Each retractable leg of a survey drone has a second, undriven crank. Its shaft needs a bearing support on a plate only 4 mm thick. Datum: the plate's outer face, on the shaft's axis.

- The plate has a 16 mm reamed hole and three M3 threads at radius 11.5, at 60°, 180° and 300° from horizontal.
- The plate's edge lies 16 mm below the axis and 17 mm outboard.
- The shaft is 7.95 mm and runs in flanged plastic bushes: 8 x 10 mm, 5.5 mm long overall, with a 1 mm flange of 15 mm.
- A hard landing puts 400 N across the shaft, 15.4 mm inboard of the datum. The crank must not tilt into the link beside it.
- It turns by 213°, slowly, twice a flight.
- Cold, snow, meltwater. 80 a year.

The load hangs outside the bearing, so length matters most. One bush in a 4 mm plate could not hold the tilt. I use a sleeve that carries a bush at each end.

It is turned from aluminium 6061-T6. The 10 mm bore is 18 mm long: 4 mm inside the plate and 14 mm outside. The bushes' middles are then 14.5 mm apart. At 400 N the inner bush takes 400 × 27.7 / 14.5 = 764 N, or 17 MPa on 8 x 5.5 mm, for the moment of landing only.

A spigot of 15.95 mm centres the housing in the plate's hole. The flange is 30 mm across and 3 mm thick, so it stays inside the plate's edge. The body above it is 16 mm, which leaves room for the three screw heads.

The flange's holes are drilled in a jig. Both ends of the bore are chamfered, so that the bushes press in straight.

The model, in CadQuery:

```python
"""Idler housing. Its flange lies on the beam at z = 0. Two bushes, far apart, bear the idle crank's tilting moment."""

import math
import cadquery as cq

CLEAR = {2.2: 2.5, 2.9: 3.2, 3: 3.4, 4: 4.5, 5: 5.5}
BEAM_T = 4
IDLER_BUSH = (8, 10, 5.5, 15)
HOUSING_D, HOUSING_L, HOUSING_FLANGE, HOUSING_SCREW_R, HOUSING_SCREW_ANGLES = 16, 14, (30, 3), 11.5, (60, 180, 300)  # of the idle crank's bearing


def turned(profile):
    """Revolves (diameter, z) corners about z."""
    return cq.Workplane("XZ").polyline([(d / 2, z) for d, z in profile]).close().revolve(360, (0, 0), (0, 1))


HOUSING_HOLES = [
    (HOUSING_SCREW_R * math.cos(math.radians(a)), HOUSING_SCREW_R * math.sin(math.radians(a)))
    for a in HOUSING_SCREW_ANGLES
]
HOUSING_SPIGOT = [(HOUSING_D - 0.65, -BEAM_T), (HOUSING_D - 0.05, 0.3 - BEAM_T), (HOUSING_D - 0.05, 0), (HOUSING_FLANGE[0], 0)]
HOUSING_BODY = [(HOUSING_D - 0.6, HOUSING_L), (HOUSING_D, HOUSING_L - 0.3), (HOUSING_D, HOUSING_FLANGE[1]), HOUSING_FLANGE]

bore = IDLER_BUSH[1]
housing = turned([*HOUSING_SPIGOT, *reversed(HOUSING_BODY), (bore + 0.6, HOUSING_L), (bore, HOUSING_L - 0.3), (bore, 0.3 - BEAM_T), (bore + 0.6, -BEAM_T)])
screw_holes = cq.Workplane("XY").pushPoints(HOUSING_HOLES).circle(CLEAR[3] / 2).extrude(HOUSING_FLANGE[1])

result = housing.cut(screw_holes)
```
